The pump motor of a pool robot hangs in the water with its shaft up and needs a dry can round it. One per robot, 20,000 a year.

Take the lower face of the pump's cap as datum, with depths downward.
- The cap is 82 mm square with rounded corners. It takes four 4.2 mm screws from below, at radius 47.5 on its diagonals.
- Its spigot carries an O-ring of 3 mm cord in a groove of 59.2 mm diameter, between depths 6 and 10. The ring seals against the can's inside and wants about 20% squeeze.
- The motor is 63.8 mm in diameter, is bonded in, and ends at depth 73.2 with a 3 mm relief round its lower edge. The can's floor supports its bearing through a shim.

The motor takes 82 W and gives 65 W at the shaft; the rest must go into the water, at up to 35 °C. Depth 4 m, chlorinated.

About 82 − 65 = 17 W has to pass through the wall, so a thin metal can is better than a plastic one. Stainless steel 316 at 0.8 mm conducts well enough at that thickness and stands pool water better than the plainer grades.

At this volume I draw it from sheet: a blank, drawn in three steps, then trimmed and pierced. That gives one seamless cup, with no weld to leak or rust.

The bore is 64 mm. It leaves 0.1 mm round the motor for the bond, and it squeezes the O-ring to (64 − 59.2) / 2 = 2.4 mm, which is 20%. Because the ring seals in the bore, it puts no load on the thin flange.

The inside is 73.2 mm deep, to the motor's end. Both bends have a 3 mm inside radius, which the drawing needs and the motor's relief clears.

The flange is trimmed to the cap's rounded square and has four 4.6 mm holes. At 4 m the water pushes the can upward onto the cap with about 130 N.

The part in FreeCAD (millimetres):

```python
"""Pump can. Z points up, and the cap's lower face lies at z = 180, so a depth is 180 - z."""

import math
import FreeCAD as App
import Part
from FreeCAD import Vector

CLEAR = 4.6
CAN_LOW = 106
CAN_TOP = 180
CAN_R = 32
CAN_T = 0.8
CAN_BEND = 3
POST_R = 47.5
CAP_HALF = 41


def polar(r, angle):
    return r * math.cos(math.radians(angle)), r * math.sin(math.radians(angle))


def around(r, count, start=0):
    return [polar(r, start + k * 360 / count) for k in range(count)]


POSTS = around(POST_R, 4, 45)


def make_pump_can():
    r, t, bend = CAN_R, CAN_T, CAN_BEND

    def point(x, z):
        return Vector(x, 0, z)

    def line(a, b):
        return Part.LineSegment(point(*a), point(*b)).toShape()

    def arc(a, b, centre, radius, middle):
        u, v = polar(radius, middle)
        return Part.Arc(point(*a), point(centre[0] + u, centre[1] + v), point(*b)).toShape()

    # Centres of the bends at the floor and at the flange
    low = (r - bend, CAN_LOW + t + bend)
    top = (r + t + bend, CAN_TOP - t - bend)

    # Inner side of the sheet, from the axis out to the rim
    a = (0, CAN_LOW + t)
    b = (low[0], CAN_LOW + t)
    c = (r, low[1])
    d = (r, top[1])
    e = (top[0], CAN_TOP)
    f = (60, CAN_TOP)
    # Outer side, from the rim back to the axis
    g = (60, CAN_TOP - t)
    h = (top[0], CAN_TOP - t)
    i = (r + t, top[1])
    j = (r + t, low[1])
    k = (low[0], CAN_LOW)
    m = (0, CAN_LOW)

    profile = Part.Wire([
        line(a, b),
        arc(b, c, low, bend, -45),
        line(c, d),
        arc(d, e, top, bend + t, 135),
        line(e, f),
        line(f, g),
        line(g, h),
        arc(h, i, top, bend, 135),
        line(i, j),
        arc(j, k, low, bend + t, -45),
        line(k, m),
        line(m, a),
    ])
    can = Part.Face(profile).revolve(Vector(0, 0, 0), Vector(0, 0, 1), 360)

    # The flange is trimmed to the cap's plan
    plan = Part.makeBox(2 * CAP_HALF, 2 * CAP_HALF, CAN_TOP - CAN_LOW + 2, Vector(-CAP_HALF, -CAP_HALF, CAN_LOW - 1))
    upright = [edge for edge in plan.Edges if edge.BoundBox.ZLength > 1]
    plan = plan.makeFillet(CAP_HALF - POSTS[0][0], upright)
    can = can.common(plan)

    holes = [Part.makeCylinder(CLEAR / 2, 3, Vector(x, y, CAN_TOP - 2)) for x, y in POSTS]
    return can.cut(holes).removeSplitter()


result = make_pump_can()
Part.show(result)
```
